The left side frame of a benchtop pipetting robot ties the base to the rear beam. Y runs rearward from the machine's middle, Z up from the bench.

Against its inner face, 446 mm left of the middle:
- base bars: M6 at Y 222 and 389, Z 22 and 62
- beam: M6 at Y 337 and 383, Z 577 and 713
- tower shell: M4 at Y 232, Z 130, 320, 510
- front rail: M4 at Y -372 and -361, Z 549.5
- shield, hung at Z 553
- panel with sockets within Y 265 to 343, Z 107 to 163

The back cover lies at Y 403. Outside lie the hood's 3 mm skin, screwed on at Z 577, and a cover below it; both must end within 457 mm of the middle. Clear panes stand below, in the frame's plane, to Z 450 and Y 205. The 56.4 mm square X motor, axis Y 274, Z 645, must come out sideways. Tip loads twist this beam end with 80 N·m. We need 200 a year.

The frame must hold the twisted beam and still leave the side open to view. I laser-cut it from 8 mm 6061-T6 plate, then drill and tap it. With the hood's 3 mm outside, 8 mm just reaches the 457 mm limit.

The four beam screws stand 72 mm from their centre and take 80,000 / (4 x 72) = 280 N each. The leg is 187 mm wide. Below the beam it is weakest at the socket window, 108 mm wide, and sees about 80,000 x 94 / 3.5 x 10⁶ = 2 MPa.

An arm runs forward above Z 540, 52 mm deep at its front end. A 110 mm radius joins it to the leg and clears the rear pane's corner by 5 mm.

Screws into bars, beam, shell and rail are countersunk, because hood and cover lie on that face. The motor leaves through an open notch 62 mm high, with 2.8 mm to spare above and below. The leg also has a 90 x 260 mm opening.

The model, in CadQuery:

```python
"""Left frame."""

import cadquery as cq

SIDES = (-1, 1)
PITCH = {3: 0.5, 4: 0.7}
CLEAR = {4: 4.5, 6: 6.6}
BASE_Z = 12
BAR_T = 20
TOWER_Y = 212
BACK_Y = 399
SKIN_Y = 403
FRAME_X = 446
PLATE_T = 8
SKIN_X = FRAME_X + PLATE_T
ARCH_R = 110
BAR_END_Z = (22, 62)
REAR_BAR_Y = (TOWER_Y + BAR_T / 2, BACK_Y - BAR_T / 2)
SHELL_BOLTS = [(TOWER_Y + 20, z) for z in (130, 320, 510)]
PANEL_Y = 311
PANEL_Z = 141
WINDOW_W = 108
WINDOW_H = 77
PANEL_BOLTS = [(PANEL_Y + a * 58, PANEL_Z + b * 44) for a in SIDES for b in SIDES]
HOOD_Z = 540
HOOD_SCREWS = [(y, 577) for y in (-293, -77, 140, 357)]
RAIL_BOLTS = [(-372, 549.5), (-361, 549.5)]
BACK_COVER_BOLTS = [(-(FRAME_X + PLATE_T / 2), z) for z in (600, 680, 760)]
SHIELD_BOLTS = [(y, 553) for y in (-320, -160, 0, 160)]
BEAM_Y, BEAM_BACK, BEAM_Z, BEAM_TOP = 330, 390, 570, 720
BEAM_BOLTS = [(y, z) for y in (BEAM_Y + 7, BEAM_BACK - 7) for z in (BEAM_Z + 7, BEAM_TOP - 7)]
X_SCREW = (274, 645)

plate = cq.Workplane("YZ", origin=(-SKIN_X, 0, 0))
outside = cq.Workplane("ZY", origin=(-SKIN_X, 0, 0))  # local coordinates are (z, y)
back = cq.Workplane("ZX", origin=(0, SKIN_Y, 0))  # local coordinates are (z, x)


def swapped(points):
    return [(v, u) for u, v in points]


def window(centre, length, width, radius):
    return plate.center(*centre).rect(length, width).extrude(PLATE_T).edges("|X").fillet(radius)


def core(d):
    return round((d - PITCH[d]) * 20) / 20


def sink(d):
    return 2.24 * d + 0.1  # for ISO 10642


frame = (
    plate.moveTo(TOWER_Y, BASE_Z)
    .lineTo(BACK_Y, BASE_Z)
    .lineTo(BACK_Y, HOOD_Z + 1)
    .lineTo(SKIN_Y, HOOD_Z + 1)
    .lineTo(SKIN_Y, 790)
    .lineTo(BEAM_Y, 790)
    .lineTo(245, 700)
    .lineTo(245, 640)
    .lineTo(-380, 592)
    .lineTo(-380, HOOD_Z)
    .lineTo(TOWER_Y - ARCH_R, HOOD_Z)
    .tangentArcPoint((TOWER_Y, HOOD_Z - ARCH_R), relative=False)
    .close()
    .extrude(PLATE_T)
    .cut(window((PANEL_Y, PANEL_Z), WINDOW_W, WINDOW_H, 4))
    .cut(window((PANEL_Y, 365), 90, 260, 20))
    # with the hood off, the X motor and its screw come out through here
    .cut(window((X_SCREW[0] - 30, X_SCREW[1]), 122, 62, 5))
)

# countersunk screws, then threads through the plate
frame = (
    frame.copyWorkplane(outside)
    .pushPoints(swapped([(y, z) for y in REAR_BAR_Y for z in BAR_END_Z] + BEAM_BOLTS))
    .cskHole(CLEAR[6], sink(6), 90)
    .pushPoints(swapped(SHELL_BOLTS + RAIL_BOLTS))
    .cskHole(CLEAR[4], sink(4), 90)
    .pushPoints(swapped(HOOD_SCREWS + PANEL_BOLTS))
    .hole(3)
    .pushPoints(swapped(SHIELD_BOLTS))
    .hole(4)
)

# blind threads in the back edge, the core hole three pitches deeper
frame = (
    frame.copyWorkplane(back)
    .pushPoints(swapped(BACK_COVER_BOLTS))
    .hole(4, 10)
    .pushPoints(swapped(BACK_COVER_BOLTS))
    .hole(core(4), 10 + 3 * PITCH[4])
)

result = frame
```
